- One sheet of a three-phase servo motor's stator. The stack is 100 mm long.
- Datum: the motor's axis.
- Rotor inside: six poles, 40.6 mm over its bandage, 4,000 rpm, so 200 Hz. Its magnets stand in four rings, each turned 5 degrees from the last to cancel cogging.
- Housing outside: aluminium, bore 85 mm, which must grip the stack when shrunk on. A retaining adhesive for 180 °C also bonds the stack into it, all over its outside.
- Winding: each coil spans one pole. Each slot takes 54 wires of 0.85 mm copper, about 0.94 over the enamel, inside a 0.25 mm liner, and is wound through its mouth.
- Peak torque 17 N m.
- Volume: as many as fill 2,000 stacks a year, several hundred thousand.

Six poles and three phases, with one slot for each, make 18 slots. Cogging then repeats every 20 degrees, which the four magnet rings at 5 degree steps cover exactly.

At 200 Hz, eddy currents call for thin sheet with some silicon, so it is 0.5 mm M400-50A. At 200 sheets a stack, or 400,000 a year, a progressive die is the natural process.

The bore is 42 mm, which leaves a 0.7 mm air gap. The outside is 85.08 mm, for 0.08 mm of grip at room temperature, which centres the stack. On this diameter aluminium outgrows steel by about 0.001 mm per kelvin, so the grip is gone at about 100 °C; above that the adhesive alone carries torque and heat. Teeth are 3.8 mm wide with parallel sides, so their flux density stays even. A slot has about 73 mm² for 31 mm² of copper; liner, enamel and gaps take the rest. Its mouth is 2 mm, wide enough for one wire at a time. About 6.9 mm of iron remains behind the slots. Two such paths, 13.8 mm, serve the three teeth of a pole, 11.4 mm.

The part in FreeCAD (millimetres):

```python
"""Stator lamination."""

import math
import FreeCAD as App
import Part
from FreeCAD import Vector

STATOR_D = 85
STATOR_BORE = 42
SHEET = 0.5
SHRINK_FIT = 0.08
SLOTS, TOOTH_W, SLOT_MOUTH, TOOTH_TIP, SLOT_START, SLOT_CENTRE = 18, 3.8, 2, 22, 23, 32


def polar(radius, angle):
    return radius * math.cos(math.radians(angle)), radius * math.sin(math.radians(angle))


HALF_SLOT = 180 / SLOTS
SLOT_R = SLOT_CENTRE * math.sin(math.radians(HALF_SLOT)) - TOOTH_W / 2


def slot_wall():
    """Where a slot's wall starts, where its round bottom starts, and the bottom's middle."""
    along = polar(1, HALF_SLOT)
    bend = (SLOT_CENTRE - SLOT_R * along[1], SLOT_R * along[0])
    straight = (bend[0] - SLOT_START) / along[0]
    return (bend[0] - straight * along[0], bend[1] - straight * along[1]), bend, (SLOT_CENTRE + SLOT_R, 0)


def slot():
    """A slot with its mouth, reaching 1 mm past both sides of the sheet."""
    start, bend, bottom = slot_wall()
    side = [(STATOR_BORE / 2 - 1, SLOT_MOUTH / 2), (TOOTH_TIP, SLOT_MOUTH / 2), start, bend]
    points = [Vector(x, y, -1) for x, y in side[::-1] + [(x, -y) for x, y in side]]
    walls = Part.makePolygon(points)
    arc = Part.Arc(points[-1], Vector(bottom[0], bottom[1], -1), points[0]).toShape()
    return Part.Face(Part.Wire(walls.Edges + [arc])).extrude(Vector(0, 0, SHEET + 2))


sheet = Part.makeCylinder((STATOR_D + SHRINK_FIT) / 2, SHEET)
sheet = sheet.cut(Part.makeCylinder(STATOR_BORE / 2, SHEET + 2, Vector(0, 0, -1)))
cutter = slot()
sheet = sheet.cut([cutter.rotated(Vector(0, 0, 0), Vector(0, 0, 1), k * 360 / SLOTS) for k in range(SLOTS)])

result = sheet
Part.show(result)
```
